Heights here count from the lowest face of a servo's last gear, which turns the arm with up to 2.45 N m and is made 30,000 times a year. A bearing of 10 mm outside diameter sits inside it from 0 to 2.5 mm, and one of 6 mm bore round it from 7.7 to 10.2; the arm has 25 serrations, 5.9 mm across, ends at 14.9 and takes an M3 screw; a 5 mm sensor coupling enters from below, above 2.7, clocked by a peg. A 15-tooth pinion, module 0.4, 20°, shift 0.53, stands 11.6 mm away with teeth from 1.75 to 5.2, under a 15.4 mm wheel; fixed stops beyond 6.55 mm radius rise to 0.45; and a 2 mm stop pin passes through 6.45 mm from the axis, with 380 N on it.

Gear, shaft and spline in one piece leave no joint in the torque's way. Cut from bar, most of the steel would be lost, so it is metal-injection moulded in 16MnCr5 with parallel teeth and serrations, then case-hardened. The seats, 10.008 and 5.995 mm, are ground as slip fits.

Forty-two teeth stand from 0.75 to 4.75 mm. The hub below lifts them 0.3 mm over the stops, and the top stays 0.45 mm under the neighbouring wheel. Three millimetres mesh with the pinion: 287 N / (3 × 0.4 × 0.4) = 600 MPa at the root, which asks for hardened steel. The collar is 7.2 mm across and passes that wheel by 0.3 mm.

The stop pin's hole leaves webs of only 0.45 mm to the bearing seat and to the tooth roots, so this sector stays soft and tough. The M3 thread is 5 mm deep. It leaves 1.15 mm of wall under the serrations, where 2.45 N m makes about 93 MPa of shear.

CAD program (FreeCAD, mm):

```python
"""Output gear."""

import math
import FreeCAD as App
import Part
from FreeCAD import Vector


class Teeth:
    def __init__(self, module, count, shift=0, angle=20, backlash=0.02):
        self.module = module
        self.count = count
        self.shift = shift
        self.angle = angle
        self.backlash = backlash


FINE_EDGE = 0.1
LEAD_IN = 0.3
OUTPUT_WHEEL = Teeth(0.4, 42)
GEAR_GAP = 0.45  # between the faces of gears that pass over each other; end play and tilt take 0.3 of it at most
WHEEL_1_Z = 0.55
WHEEL_1_H = 0.8
WHEEL_3_Z = 7
WHEEL_2_Z = WHEEL_1_Z + WHEEL_1_H + GEAR_GAP
PLASTIC_PRESS = 0.08
OUTPUT_Z, HUB_D, HUB_H, OUTPUT_TOP = WHEEL_2_Z, 12.8, 0.75, 14.9
OUTPUT_H = WHEEL_3_Z - GEAR_GAP - OUTPUT_Z
COLLAR_D, COLLAR_TOP, COLLAR_R = 7.2, 7.7, 0.5
JOURNAL_TOP = 10.4
SPLINE_TEETH, SPLINE_D, SPLINE_ROOT_D, SPLINE_L, SPLINE_EDGE = 25, 5.9, 5.3, 4.2, 0.4  # mates with 25T servo arms
RUN_OUT, RUN_OUT_STEP = 0.8, 0.03
ARM_THREAD, ARM_PITCH, ARM_SINK = 3, 0.5, 3.9  # M3 arm screw
ARM_THREAD_L, ARM_DRILL_L = 5, 6.5
STOP_PIN_D = 2
STOP_PIN_R = 6.45
STOP_PIN_SINK = 2.3
COUPLING_D = 5
SOCKET_Z = 2.7
SOCKET_FLOOR = 4.9
SOCKET_D = COUPLING_D - PLASTIC_PRESS
PEG_D = 1
PEG_R = 1.7
PEG_HOLE_L = 1.2
LOWER_SEAT_D, JOURNAL_D = 10.008, 5.995  # slip fits, ground with their shoulders
BEARING_H = 2.5
RELIEF_D = 8.6

ORIGIN = Vector(0, 0, 0)
AXIS = Vector(0, 0, 1)


def outline(points):
    """A closed polygon."""
    return Part.Face(Part.makePolygon(points + points[:1]))


def half_section(*points):
    """(radius, height) points of a round body."""
    return outline([Vector(r, 0, z) for r, z in points])


def polar(r, angle, z=0):
    return Vector(r * math.cos(angle), r * math.sin(angle), z)


def tip_d(t):
    return t.module * (t.count + 2 + 2 * t.shift)


def half_tooth(t, r):
    """Half the angle that a tooth fills at radius r."""
    a = math.radians(t.angle)
    pitch_r = t.module * t.count / 2
    b = math.acos(min(1, pitch_r * math.cos(a) / r))
    thickness = t.module * (math.pi / 2 + 2 * t.shift * math.tan(a)) - t.backlash
    return thickness / (2 * pitch_r) + (math.tan(a) - a) - (math.tan(b) - b)


def tooth_gaps(t, height):
    """The gaps of an involute gear that has a tooth on +X."""
    tip, step = tip_d(t) / 2, math.pi / t.count
    radii = [tip + t.module * k for k in (-2, -1.5, -1, -0.5, 0.05)]
    flank = [polar(r, step - half_tooth(t, r)) for r in radii]
    other = [Vector(p.x, -p.y, 0) for p in flank]
    flank_curve = Part.BSplineCurve()
    flank_curve.interpolate(flank)
    other_curve = Part.BSplineCurve()
    other_curve.interpolate(other)
    outside = Vector(tip + t.module, 0, 0)
    root = Vector(tip - 2.25 * t.module, 0, 0)
    curves = [
        flank_curve,
        Part.LineSegment(flank[-1], outside),
        Part.LineSegment(outside, other[-1]),
        other_curve,
        Part.Arc(other[0], root, flank[0]),
    ]
    gap = Part.Face(Part.Wire([c.toShape() for c in curves])).extrude(Vector(0, 0, height))
    return [gap.rotated(ORIGIN, AXIS, math.degrees(step * (2 * k + 1))) for k in range(t.count)]


def spline_corners(z):
    """V-shaped serrations; the shaft's diameter cuts their points off."""
    tooth = [(SPLINE_ROOT_D / 2, -0.45), (SPLINE_D / 2 + 0.07, 0), (SPLINE_ROOT_D / 2, 0.45)]
    return [polar(r, 2 * math.pi * (k + part) / SPLINE_TEETH, z) for k in range(SPLINE_TEETH) for r, part in tooth]


def spline_run_out():
    """The cone on which the serrations end."""
    foot = OUTPUT_TOP - SPLINE_L
    return Part.makeCone(SPLINE_D / 2 - RUN_OUT_STEP, SPLINE_ROOT_D / 2 - FINE_EDGE, RUN_OUT, Vector(0, 0, foot))


def make_output_gear():
    tip, hub, journal, spline = tip_d(OUTPUT_WHEEL) / 2, HUB_D / 2, JOURNAL_D / 2, SPLINE_D / 2
    seat, socket, floor, e = LOWER_SEAT_D / 2, SOCKET_D / 2, SOCKET_FLOOR, FINE_EDGE
    wheel = [(hub - e, 0), (hub, e), (hub, HUB_H), (tip, HUB_H), (tip, OUTPUT_H - e), (tip - e, OUTPUT_H)]
    shaft = [(COLLAR_D / 2, OUTPUT_H), (COLLAR_D / 2, COLLAR_TOP), (journal, COLLAR_TOP), (journal, JOURNAL_TOP), (spline, JOURNAL_TOP + LEAD_IN),
             (spline, OUTPUT_TOP - SPLINE_EDGE), (spline - SPLINE_EDGE, OUTPUT_TOP), (0, OUTPUT_TOP)]
    underside = [(0, floor), (socket, floor), (socket, SOCKET_Z + LEAD_IN), (socket + LEAD_IN, SOCKET_Z), (RELIEF_D / 2, SOCKET_Z), (RELIEF_D / 2, BEARING_H),
                 (seat, BEARING_H), (seat, LEAD_IN), (seat + e, 0)]
    core = ARM_THREAD - ARM_PITCH

    gear = half_section(*wheel, *shaft, *underside).revolve(ORIGIN, AXIS, 360)
    collar_foot = [edge for edge in gear.Edges
                   if isinstance(edge.Curve, Part.Circle)
                   and abs(edge.Curve.Radius - COLLAR_D / 2) < 1e-4
                   and abs(edge.Curve.Center.z - OUTPUT_H) < 1e-4]
    gear = gear.makeFillet(COLLAR_R, collar_foot)
    gear = gear.cut(tooth_gaps(OUTPUT_WHEEL, OUTPUT_H)).removeSplitter()

    foot = OUTPUT_TOP - SPLINE_L
    serrations = outline(spline_corners(foot)).extrude(Vector(0, 0, SPLINE_L))
    around = Part.makeCylinder(SPLINE_D, SPLINE_L, Vector(0, 0, foot)).cut(serrations)
    gear = gear.cut(around).removeSplitter()
    gear = gear.fuse(spline_run_out()).removeSplitter()

    # Arm screw's thread, and the holes for the stop pin and the coupling's peg
    end = OUTPUT_TOP - ARM_DRILL_L
    arm_hole = half_section(
        (0, OUTPUT_TOP),
        (ARM_SINK / 2, OUTPUT_TOP),
        (ARM_THREAD / 2, OUTPUT_TOP - (ARM_SINK - ARM_THREAD) / 2),
        (ARM_THREAD / 2, OUTPUT_TOP - ARM_THREAD_L),
        (core / 2, OUTPUT_TOP - ARM_THREAD_L),
        (core / 2, end),
        (0, end - core / 2 * math.tan(math.radians(20))),
    ).revolve(ORIGIN, AXIS, 360)
    sink = (STOP_PIN_SINK - STOP_PIN_D) / 2
    pin_hole = Part.makeCylinder(STOP_PIN_D / 2, OUTPUT_H, Vector(STOP_PIN_R, 0, 0))
    pin_sink = Part.makeCone(STOP_PIN_D / 2, STOP_PIN_SINK / 2, sink, Vector(STOP_PIN_R, 0, OUTPUT_H - sink))
    peg_hole = Part.makeCylinder(PEG_D / 2, PEG_HOLE_L, Vector(0, -PEG_R, floor))
    return gear.cut([arm_hole, pin_hole, pin_sink, peg_hole]).removeSplitter()


result = make_output_gear()
Part.show(result)
```
